- End stop of a pneumatic piston: it sets where the stroke ends and is turned from outside with a key.
- All depths count inward from the outer face of the cap: M8 thread to 14.5, bore 16 mm from there to 27.5, a flared lead-in for the seal to 28.5, then an 18 mm pocket through which the part can be fitted.
- Stop face at 31.3, adjustable by 1.75 either way.
- It meets the 10 mm steel head of a screw, with 1,963 N at 10 bar.
- Seal: O-ring 12 x 2 in the 16 mm bore.
- Outside: washer 1.6 and thin nut 4 mm high lock it.
- It must not fly out under pressure if the nut is loose.
- 1,000 a year.

A plain set screw would leak along its thread and could be wound out under pressure. This stop has a sealed head on the inside instead: 15.9 mm across, too wide to follow the M8 stem out.

The head is 14.5 mm long. It reaches from the stop face back into the bore, and leaves 2.3 mm behind it for the 1.75 mm of trim. The O-ring sits 10 mm from the face, so it stays in the bore at both ends of the setting. Its 12.8 mm groove squeezes the cord by a fifth.

With 40.5 mm overall, the stem still shows beyond the nut when wound in by 1.75 mm, with a 4 mm hexagon socket in its end. The weakest section is the 6.3 mm thread relief: 63 MPa at 10 bar.

C45 takes the repeated blows of a steel screw head. The part is turned, broached and zinc plated.

The model, in build123d:

```python
"""Adjuster. Its stop face lies on z = 0, and Z points outward, to the socket end."""

from math import radians, tan
from build123d import *

M8 = (8, 1.25, 6.8)
DRILL_POINT = 140
EDGE = 0.3  # broken edges and the mouths of holes
LEAD_IN = 0.5
STOP_BORE = 16
ADJUSTER_LENGTH, SOCKET_SIZE = 40.5, 4
SOCKET_DEPTH, SOCKET_DRILL_D, SOCKET_DRILL = 4, 4, 5.5
STOP_D, STOP_LENGTH, NECK_D, NECK_WIDTH, THREAD_CHAMFER = STOP_BORE - 0.1, 14.5, 6.3, 2.65, 0.8
STOP_RING_AT = 10
STOP_GROOVE_D = 12.8
STOP_GROOVE_WIDTH = 2.65


def half_section(points):
    """The half section of a round piece from (radius, height) corners, to be revolved about Z."""
    with BuildSketch(Plane.XZ) as section:
        with BuildLine():
            Polyline(*points, close=True)
        make_face()
    return section.sketch


def groove(d, outer_d, start, width):
    """The section of a ring groove between two diameters."""
    return half_section([(d / 2, start), (outer_d / 2, start), (outer_d / 2, start + width), (d / 2, start + width)])


def drilling(*steps, mouth=EDGE):
    """What a hole takes away below z = 0: (diameter, depth) steps, a chamfered mouth and the last drill's point."""
    points, top = [(0, 0), (steps[0][0] / 2 + mouth, 0)], mouth
    for d, depth in steps:
        points += [(d / 2, -top)] * bool(top) + [(d / 2, -depth)]
        top = depth
    points.append((0, -top - steps[-1][0] / 2 / tan(radians(DRILL_POINT / 2))))
    with BuildPart() as hole:
        revolve(half_section(points), Axis.Z)
    return hole.part


def hexagon_socket(size, at):
    with BuildSketch(Plane.XY.offset(at)) as socket:
        RegularPolygon(size / 2, 6, major_radius=False)
    return socket.sketch


def adjuster_outline():
    """From the socket end to the stop face."""
    stem, head = M8[0] / 2, STOP_D / 2
    return [(stem - THREAD_CHAMFER, ADJUSTER_LENGTH), (stem, ADJUSTER_LENGTH - THREAD_CHAMFER), (stem, STOP_LENGTH),
            (head - LEAD_IN, STOP_LENGTH), (head, STOP_LENGTH - LEAD_IN), (head, LEAD_IN), (head - LEAD_IN, 0)]


def adjuster_grooves():
    """Diameter, start and width: the thread's relief and the O-ring's groove."""
    return [(NECK_D, STOP_LENGTH, NECK_WIDTH), (STOP_GROOVE_D, STOP_RING_AT - STOP_GROOVE_WIDTH / 2, STOP_GROOVE_WIDTH)]


with BuildPart() as adjuster:
    revolve(half_section([(0, ADJUSTER_LENGTH), *adjuster_outline(), (0, 0)]), Axis.Z)
    for d, start, width in adjuster_grooves():
        revolve(groove(d, STOP_BORE, start, width), Axis.Z, mode=Mode.SUBTRACT)
    with Locations((0, 0, ADJUSTER_LENGTH)):
        add(drilling((SOCKET_DRILL_D, SOCKET_DRILL), mouth=0), mode=Mode.SUBTRACT)
    extrude(hexagon_socket(SOCKET_SIZE, ADJUSTER_LENGTH), -SOCKET_DEPTH, mode=Mode.SUBTRACT)

result = adjuster.part
```
